- Rear half of the handle on a garment steamer's head, on the side toward the cloth. It also closes the underside of the neck that joins handle and steam plate.
- Datum: lower end of the handle, in the plane where its halves meet; x across, y toward the cloth, z up, in mm.
- Front half: 35.6 wide; takes 2.9 x 9.5 screws at (±13.4, z 47).
- Neck: open underneath, from the handle to y 84, where the steam plate's case ends.
- Hose connector at the lower end: a groove 17 across and 3 wide, between flanges 24.4 across, held by both halves. The hose may pull with 50 N.
- Steam tube, 18 outside, runs up the middle at about 100 °C.
- The head is parked with its neck in a notch 41 wide at its bottom, which slopes by 2 degrees; neck underside at about z 108.
- Held in the hand for half an hour. 200,000 a year.

PBT with 30% glass keeps its shape beside a tube at steam temperature and gives a hard, glossy grip. It is injection moulded with 2.2 mm walls, and the cavity forms the outside.

The section is half an ellipse, 35.6 mm wide to match the front half and 16 mm deep at the lower end. It deepens toward the neck. The hollow leaves about 5 mm of air or more round the hot tube, except at the two screw wells, which almost touch it; how warm the grip gets is to be tested.

At the top a plate 2.2 mm thick runs forward under the neck with the notch's 2 degree slope. It is 36 to 40 mm wide, so it drops into the 41 mm notch freely.

The end wall has half of a 17.4 mm hole that sits in the connector's groove. At 50 N the flange presses on it with under 0.5 MPa, even if this half takes it all.

The screws go in from this side, with their heads sunk in wells away from the fingers. The wells run out through the sides of the grip: their outer wall is 1.1 mm thick at the screw's seat and would thin to nothing 3.4 mm further out, with a sharp edge of about 24 degrees where the fingers press. The mouths of the wells are therefore rounded to a radius of 0.2 mm; that lowers this edge by 0.8 mm, and the screw's head still lies below it, by about 0.1 mm.

CAD program (FreeCAD, mm):

```python
"""Handle back. The brief's datum lies at (0, -42, -135) here; the axes run the same way."""

from math import radians, tan
import FreeCAD as App
import Part
from FreeCAD import Vector

THIN = 2.2
BAR_Z = 559
CRADLE_Z = 127
HEAD_Z, FACE_Y, HANDLE_Y, HANDLE_END, THROAT_SLOPE = 713, 38, -42, -135, 2
THROAT_Z = BAR_Z + CRADLE_Z + THIN - HEAD_Z
HANDLE_SCREWS = [(-13.4, -88), (13.4, -88)]
CASE_T = 4


def lean(depth, degrees=1):
    return abs(depth) * tan(radians(degrees))


def polygon_face(points):
    return Part.Face(Part.makePolygon(points + [points[0]]))


def peg(d, y0, y1, draft=1):
    """A boss or hole along y that is d across at y0 and narrows toward y1."""
    profile = polygon_face([
        Vector(0, y0, 0),
        Vector(d / 2, y0, 0),
        Vector(d / 2 - lean(y1 - y0, draft), y1, 0),
        Vector(0, y1, 0),
    ])
    return profile.revolve(Vector(0, 0, 0), Vector(0, 1, 0), 360)


def across(*points, width=500):
    """A side outline of (y, z) drawn out along x."""
    outline = polygon_face([Vector(-width / 2, y, z) for y, z in points])
    return outline.extrude(Vector(width, 0, 0))


def throat(drop):
    """The corner behind the handle and under the neck."""
    slope = tan(radians(THROAT_SLOPE))
    return across((HANDLE_Y, -160), (80, -160), (80, THROAT_Z - drop + 80 * slope), (HANDLE_Y, THROAT_Z - drop + HANDLE_Y * slope))


def cuff_hole(side):
    """Half of the hole in the handle's end, which holds the connector's collar."""
    return Part.makeCylinder(17.4 / 2, 44, Vector(0, HANDLE_Y + side * 0.2, HANDLE_END - 40))


def handle_back_body(wall):
    sections = []
    for z, depth in ((HANDLE_END - 2, 17.5), (-105, 17.5), (-75, 18), (-48, 20.5), (-20, 27)):
        center = Vector(0, HANDLE_Y - 1.5, z)
        rx = Vector(17.8 - wall, 0, 0)
        ry = Vector(0, depth - wall, 0)
        # The major radius comes first
        if rx.Length >= ry.Length:
            ellipse = Part.Ellipse(center + rx, center + ry, center)
        else:
            ellipse = Part.Ellipse(center + ry, center - rx, center)
        sections.append(Part.Wire(ellipse.toShape()))
    body = Part.makeLoft(sections, True, False, False, 8)
    low = HANDLE_END + wall
    return body.common(across((HANDLE_Y - wall, low), (0, low + 1), (0, 0), (HANDLE_Y - wall, 0)))


back = (
    polygon_face([
        Vector(-17.9, HANDLE_Y, -40),
        Vector(17.9, HANDLE_Y, -40),
        Vector(20.2, FACE_Y + CASE_T, -40),
        Vector(-20.2, FACE_Y + CASE_T, -40),
    ])
    .extrude(Vector(0, 0, 30))
    .cut(throat(THIN))
    .fuse(handle_back_body(0))
    .common(throat(0))
)

room = handle_back_body(THIN)
for x, z in HANDLE_SCREWS:
    room = room.cut(peg(8.4, 0, 20, -0.7).translated(Vector(x, HANDLE_Y, z)))
back = back.cut(room)

screw_hole = peg(6.2, 20, THIN, 0.7).fuse(peg(3.2, -1, 5, 0))
for x, z in HANDLE_SCREWS:
    back = back.cut(screw_hole.translated(Vector(x, HANDLE_Y, z)))
back = back.cut(cuff_hole(-1)).removeSplitter()

# The wells run out through the sides of the grip, so their mouths are rounded for the fingers
for x, z in HANDLE_SCREWS:
    mouth = App.BoundBox(x - 4, HANDLE_Y + 4, z - 4, x + 4, HANDLE_Y + 16, z + 4)
    back = back.makeFillet(0.2, [e for e in back.Edges if mouth.isInside(e.BoundBox)])

result = back
Part.show(result)
```
